- Right wall of the cover round a CNC router's vertical axis. Positions are (back, up) in mm from its lower front corner.
- A folded 1.5 mm steel strip forms front, top and hood. Its outside runs (0, 0), (0, 396), (174, 396), (270, 296), (270, 226), and its bends have an outside radius of 3 mm. The wall closes its end.
- Below 226 up, the frame of a bellows begins 94 back. Don't touch it.
- A cable chain enters from the right, centred at (242, 256), 51 wide and 38 high.
- An oil nipple faces this wall at (67, 86); a gun must reach it.
- A stepper motor inside, from 310 to 390 up, needs its heat let out. Chips fall from above.
- 200 a year, painted.

The wall is flat 1.5 mm DC01, matched to the strip it is welded to. A turret punch cuts the outline and forms the louvres on one machine, with no dedicated die for 200 parts.

The outline follows the strip's outside, so the corner seam can be ground flush. At the strip's three bends the wall's corners are rounded to 3 mm as well; left sharp, the top front one would stand 1.2 mm proud. Below the hood the rear edge stops at 93.5 mm, 0.5 mm short of the bellows frame.

The hood's lower rear corner is notched for the chain. The notch starts 214.5 mm back and reaches 277 mm up, leaving 2 mm in front of the chain and above it. Open at the corner, it lets the cover go on before the chain.

Four louvres, 70 x 10 mm and standing out 5 mm, sit in the hood behind the motor. They open downward, so falling chips stay out. Heat gathers under the hood's top, so the top one ends 377 mm up, 13 mm below the motor's top; 44 mm lower, the warmest air would stay above it, round the upper 57 mm of the motor. They begin 99 mm back; 30 mm further back, the top one would run over the hood's slope. A 20 mm hole at (67, 86) admits the oil gun.

The part in FreeCAD (millimetres):

```python
"""Right head side. The brief's lower front corner is at y = 678, z = 926 here; y runs back, z up, and x outward from the inner face."""

import FreeCAD as App
import Part
from FreeCAD import Vector

SHEET = 1.5
EDGE_BREAK = 0.3  # the part is too large for the tumbler, so its cut edges are brushed before the coat
BEAM_Z = 1012
LOUVRE = (70, 10, 5)
HEAD_LOUVRES = [1232 + 22 * k for k in range(4)]  # the top one ends 13 below the motor's top
HEAD_FRONT = 678
HEAD_BACK = 772
HEAD_FOOT = 926
HEAD_TOP = 1322
HOOD_BROW = 852
HOOD_BACK = 948
HOOD_KNEE = 1222
HOOD_FOOT = 1152
LOUVRE_Y = 812
HEAD_LINE = [(HEAD_FRONT, HEAD_FOOT), (HEAD_FRONT, HEAD_TOP), (HOOD_BROW, HEAD_TOP), (HOOD_BACK, HOOD_KNEE), (HOOD_BACK, HOOD_FOOT)]
CHAIN_H = 38
CHAIN_W = 51
X_CHAIN_AT = (37, 920, 1182)
OIL_GUN_HOLE = 20
X_NIPPLE_Y = 745
RIGHT = Vector(1, 0, 0)


def outline(points):
    """A polygon on the inner face, from (y, z) points."""
    corners = [Vector(0, y, z) for y, z in points]
    return Part.Face(Part.makePolygon(corners + corners[:1]))


def break_edges(p, t):
    """Chamfers both sides of a sheet's cut edges. An unfinished piece is the plain sheet, from which its blank is laid out."""
    return p.makeChamfer(EDGE_BREAK, [e for e in p.Edges if abs(e.Length - t) > 0.01])


def louvres(p, places):
    """Punched louvres on the outer face at each place, open downward."""
    length, width, rise = LOUVRE
    turn = App.Rotation(Vector(1, 1, 0), 180)  # length along y, rise along x, open side down
    punched = []
    for sink in (0, SHEET):
        wedges = []
        for place in places:
            wedge = Part.makeWedge(-length / 2, 0, -width / 2, width / 2, rise - length / 2,
                                   length / 2, rise, width / 2, width / 2, length / 2 - rise)
            wedge.Placement = App.Placement(place - RIGHT * sink, turn)
            wedges.append(wedge)
        punched.append(wedges)
    outer, inner = punched
    return p.multiFuse(outer).removeSplitter().cut(inner).removeSplitter()


finished = True

back, sill, jamb = HEAD_BACK - 0.5, X_CHAIN_AT[2] + CHAIN_H / 2 + 2, X_CHAIN_AT[1] - CHAIN_W / 2 - 2
corner = [(HOOD_BACK, sill), (jamb, sill), (jamb, HOOD_FOOT)]  # the chain enters on the right
p = outline(HEAD_LINE[:-1] + corner + [(back, HOOD_FOOT), (back, HEAD_FOOT)]).extrude(RIGHT * SHEET)

bends = [Vector(SHEET / 2, y, z) for y, z in HEAD_LINE[1:4]]
rounded = [e for e in p.Edges if any(e.CenterOfMass.distanceToPoint(b) < 0.01 for b in bends)]
p = p.makeFillet(2 * SHEET, rounded)  # as the strip's three bends

p = p.cut(Part.makeCylinder(OIL_GUN_HOLE / 2, SHEET, Vector(0, X_NIPPLE_Y, BEAM_Z), RIGHT))
if finished:
    p = break_edges(p, SHEET)
    p = louvres(p, [Vector(SHEET, LOUVRE_Y, z) for z in HEAD_LOUVRES])

result = p
Part.show(result)
```
